This is the fixed half of a fan's 120 V speed switch. A lever turns on a live M4 pivot, the datum, and rests at 12 and 36 degrees either side of front. Four contact studs with 3.2 mm square necks stand 24 mm out at those angles. Two sprung 5 mm balls in the lever, opposite each other 13 mm out and square to its arm, press down with 13 N each and must find only four rests.

The arm is 10 mm wide, 6.7 to 12.2 mm above the block, and must stop at both ends under 50 N pushed 48 mm out. Its curved shield, 27.5 mm inside radius, covers 93 degrees each side of the arm; the block must close what it uncovers, round to 110 degrees. Two M4 screws, 38 mm to each side and 4 mm forward, pull the top face against bosses. Room is a 60 mm radius centred 20 mm behind the pivot, less the speed choke, whose 31 mm wide coil stands square behind the pivot at the plate's level and begins 14 mm from it. Yearly need: 30,000.

Live studs and a live pivot pass through this piece, so it is moulded in bakelite, which insulates and stays hard under the balls. The plate is 4 mm thick, with draft and no undercuts.

Square holes of 3.45 mm stop the studs turning when their nuts are tightened. Two rows of four cone notches take the balls. Each notch is 5.5 mm across on a pitch of 5.4, so neighbours run into each other and leave no flat where the lever could rest between speeds.

Two curved walls, 3.4 mm thick and 9.6 mm high, stand at 25 mm radius from 47 to 119 degrees on each side. They lie inside the lever's shield and overlap it by 10 degrees at full throw. Their front ends also stop the arm, overlapping its height by 2.9 mm. The 50 N push becomes 50 × 48 / 25 = 96 N there, along the wall's length, where it is strongest.

The model, in OpenSCAD:

```openscad
// Switch block.

$fn = 96;
eps = 0.01;

M4_CLEAR = 4.5;
BLOCK_T = 4;
SWITCH_SCREWS = [[-38, -4], [38, -4]];
SPEED_STEP = 24;
CONTACT_R = 24;
OFF = 1.5 * SPEED_STEP;
SPEEDS = [for (k = [0:3]) OFF - k * SPEED_STEP];  // off, high, medium, low
CONTACTS = [for (a = SPEEDS) [CONTACT_R * sin(a), -CONTACT_R * cos(a)]];
STUD_NECK = [3.2, 2];
LEVER_W = 10;
INDEX_R = 13;
INDEX_D = 5.5;
INDEX_FLANK = 35;
// fixed walls that overlap the shield at every speed
WING_R = 25;
WING_T = 3.4;
WING_H = 9.6;
WING_END = 115;

stop = OFF + asin(((LEVER_W + WING_T) / 2 - 0.2) / WING_R);
outline = [[-20, -31], [20, -31], [48, -5], [34, 13], [-34, 13], [-48, -5]];
outline_r = 6;

function unit(v) = v / norm(v);

// Centre of the arc of radius r that rounds corner i of a convex polygon.
function arc_centre(points, i, r) =
    let (
        n = len(points),
        u = unit(points[(i + n - 1) % n] - points[i]),
        v = unit(points[(i + 1) % n] - points[i])
    )
    points[i] + r * (u + v) / abs(cross(u, v));

module notch(d, flank) {
    deep = (d / 2 - 0.4) * tan(flank);
    translate([0, 0, -deep])
        cylinder(h = deep + eps, r1 = 0.4, r2 = d / 2 + eps / tan(flank));
}

// A drafted hole through the block, from a centred 2D shape of the given width.
module pin(width, taper = 0.5) {
    h = BLOCK_T + 2 * eps;
    translate([0, 0, eps])
        mirror([0, 0, 1])
            linear_extrude(height = h, scale = 1 - 2 * h * tan(taper) / width)
                children();
}

// Round holes for the pivot and the screws, square ones for the studs, and the notches for the lever's two balls.
module block_pins() {
    screw_d = M4_CLEAR + 0.1;
    stud_w = STUD_NECK[0] + 0.25;

    pin(4.3) circle(d = 4.3);
    for (p = SWITCH_SCREWS)
        translate(p) pin(screw_d) circle(d = screw_d);
    for (p = CONTACTS)
        translate(p) pin(stud_w) square(stud_w, center = true);

    for (a = SPEEDS, side = [1, -1])
        rotate([0, 0, a])
            translate([side * INDEX_R, 0, 0])
                notch(INDEX_D, INDEX_FLANK);
}

// A curved wall with round ends, its angles taken from the front (-y).
module wing(start, end, taper = 1) {
    inner = WING_R - WING_T / 2;
    outer = WING_R + WING_T / 2;
    draft = WING_H * tan(taper);

    rotate([0, 0, start - 90])
        rotate_extrude(angle = end - start, $fn = 240)
            polygon([
                [inner, 0],
                [outer, 0],
                [outer - draft, WING_H],
                [inner + draft, WING_H]
            ]);
    for (a = [start, end])
        rotate([0, 0, a - 90])
            translate([WING_R, 0, 0])
                cylinder(h = WING_H, r1 = WING_T / 2, r2 = WING_T / 2 - draft);
}

module plate(taper = 1) {
    hull()
        for (i = [0:len(outline) - 1])
            translate(concat(arc_centre(outline, i, outline_r), -BLOCK_T))
                cylinder(h = BLOCK_T, r1 = outline_r - BLOCK_T * tan(taper), r2 = outline_r);
}

difference() {
    union() {
        plate();
        // their front ends stop the lever
        wing(stop, WING_END);
        mirror([1, 0, 0]) wing(stop, WING_END);
    }
    block_pins();
}
```
